Above a machine's upright plate runs an open slot 148 mm high, up to the 40 mm top rails, and a ram's slide rises to within 31 mm of it. Close it, keeping the view. From the plate's near edge and top edge, the plate ends 1,106 mm along and the frame's far post, with a rail welded to its back, begins at 1,336 mm. Between them a lower pane, level with the plate's top, shuts the way in; its back lies 10 mm further in than the plate's. M5 threads lie every 205 mm from 66 mm along: six in the plate, 15 mm below its top, and seven in pads on the frame, 168 mm above it, all in one plane. A 40 mm square rail leaves the frame rearward, centred 546 mm along, its underside 148 mm above the plate's top. Expect 100 N from a hand and swings of 20 K. Five a year.

With the ram's slide only 31 mm from the opening, this pane mustn't bend far. It is clear polycarbonate, 5 mm thick, and screwed every 205 mm along the top and along the plate, so a hand there pushes on a short span. The far lower corner, beyond the plate, is free and gives more: 100 N there bends it until it meets the lower pane, 10 mm in.

The pane measures 1,331 x 213 mm. It laps the plate by 30 mm and the top rails by 35 mm, and ends 5 mm before the far post to miss the weld. A 50 mm wide notch in the top edge lets the rearward rail through with 5 mm at its sides and below. Its inner corners are rounded to 4 mm, which suits the router and avoids a sharp notch where a crack could start.

Over the 1,230 mm between end screws, polycarbonate grows about 1.4 mm more than steel in 20 K. The 8 mm holes on M5 screws allow 3 mm in all.

The model, in build123d:

```python
"""Upper rear pane."""

import math
from collections import namedtuple
from build123d import *

UP = (0, 0, 1)
DOWN = (0, 0, -1)
TUBE = 40
HALF = TUBE / 2
LENGTH = 1390
HEIGHT = 1800
MID_X = LENGTH / 2
BAY_X = 540  # from here to the far end the top and waist rails run on behind the plate, as a roofed bay
TOP_Z = HEIGHT - HALF
FRONT_PANE_T = 5
PANE_HOLE = 8
EDGE_SCREW = 15
WELD_GAP, NOTCH_R = 5, 4  # the panes' room beside a weld bead, and their inside corners
UPPER_PANE_PITCH = 205
PLATE_X0 = 14
PLATE_X1 = 1120
PLATE_Z1 = 1612
CORNER_R = 2
DOWEL_FLOAT = 1
Bore = namedtuple("Bore", "kind at way d depth through pitch head sunk along", defaults=(True, 0, 0, 0, None))


def plain(at, way, d, depth, head=0, sunk=0):
    return Bore("plain", at, way, d, depth, True, 0, head, sunk)


def pilot(hole):
    """Diameter and full depth of the drilled hole under a thread, a reamed seat or a slot."""
    if hole.kind == "tapped":
        return round(hole.d - hole.pitch + 0.001, 1), hole.depth + 3 * hole.pitch
    if hole.kind in ("reamed", "slot"):
        return round(hole.d) - 0.2, hole.depth + 1.5
    return hole.d, hole.depth


def facing(at, way=UP, across=None):
    return Location(Plane(origin=at, z_dir=way, x_dir=across))


def boss(at, way, d, length, mode=Mode.ADD):
    with Locations(facing(at, way)):
        Cylinder(d / 2, length, align=(Align.CENTER, Align.CENTER, Align.MIN), mode=mode)


def bore(at, way, d, length):
    boss(at, way, d, length, Mode.SUBTRACT)


def drill(holes):
    for hole in holes:
        if hole.kind == "slot":
            with BuildSketch(Plane(origin=hole.at, x_dir=hole.along, z_dir=hole.way)) as slot:
                SlotCenterToCenter(2 * DOWEL_FLOAT, hole.d)
            extrude(slot.sketch, hole.depth, mode=Mode.SUBTRACT)
        else:
            bore(hole.at, hole.way, hole.d, hole.depth)
        if hole.sunk:
            bore(hole.at, hole.way, hole.head, hole.sunk)
        elif hole.head:
            with Locations(facing(hole.at, hole.way)):
                Cone(hole.head / 2, hole.d / 2, (hole.head - hole.d) / 2, align=(Align.CENTER, Align.CENTER, Align.MIN), mode=Mode.SUBTRACT)
        if not hole.through:
            d, depth = pilot(hole)
            bore(hole.at, hole.way, d, depth)
            with Locations(facing(Vector(hole.at) + Vector(hole.way) * depth, hole.way)):
                Cone(d / 2, 0, d / 2 / math.tan(math.radians(59)), align=(Align.CENTER, Align.CENTER, Align.MIN), mode=Mode.SUBTRACT)


Flat = namedtuple("Flat", "corner width height thickness holes cropped", defaults=(0,))


def flat(us, vs, thickness, d, points):
    """A sheet that spans us by vs on the machine, with its origin at the first corner."""
    holes = [plain((u - us[0], v - vs[0], thickness), DOWN, d, thickness) for u, v in points]
    return Flat((us[0], vs[0]), us[1] - us[0], vs[1] - vs[0], thickness, holes)


UPPER_PANE_XS = [MID_X + k * UPPER_PANE_PITCH for k in range(-3, 4)]
ON_UPPER_PANE, ON_PANE_PADS = [(x, PLATE_Z1 - EDGE_SCREW) for x in UPPER_PANE_XS if x < PLATE_X1], [(x, TOP_Z) for x in UPPER_PANE_XS]
UPPER_REAR_PANE = flat((PLATE_X0, LENGTH - TUBE - WELD_GAP), (PLATE_Z1 - 2 * EDGE_SCREW, TOP_Z + EDGE_SCREW), FRONT_PANE_T, PANE_HOLE,
                       ON_UPPER_PANE + ON_PANE_PADS)  # shuts the way in between the plate and the top rails


def upper_pane_outline(sizes):
    """The top bay rail passes through a notch."""
    floor, side = (BAY_X + HALF - sizes.corner[0], HEIGHT - TUBE - WELD_GAP - sizes.corner[1], 0), TUBE + 2 * WELD_GAP
    with BuildSketch() as outline:
        Rectangle(sizes.width, sizes.height, align=Align.MIN)
        with Locations(floor):
            Rectangle(side, side, align=(Align.CENTER, Align.MIN), mode=Mode.SUBTRACT)
        fillet(outline.vertices().sort_by_distance(floor)[2:], CORNER_R)
        fillet(outline.vertices().sort_by_distance(floor)[:2], NOTCH_R)
    return outline.sketch


sizes = UPPER_REAR_PANE
outline = upper_pane_outline

with BuildPart() as sheet:
    extrude(outline(sizes), sizes.thickness)
    drill(sizes.holes)

result = sheet.part
```
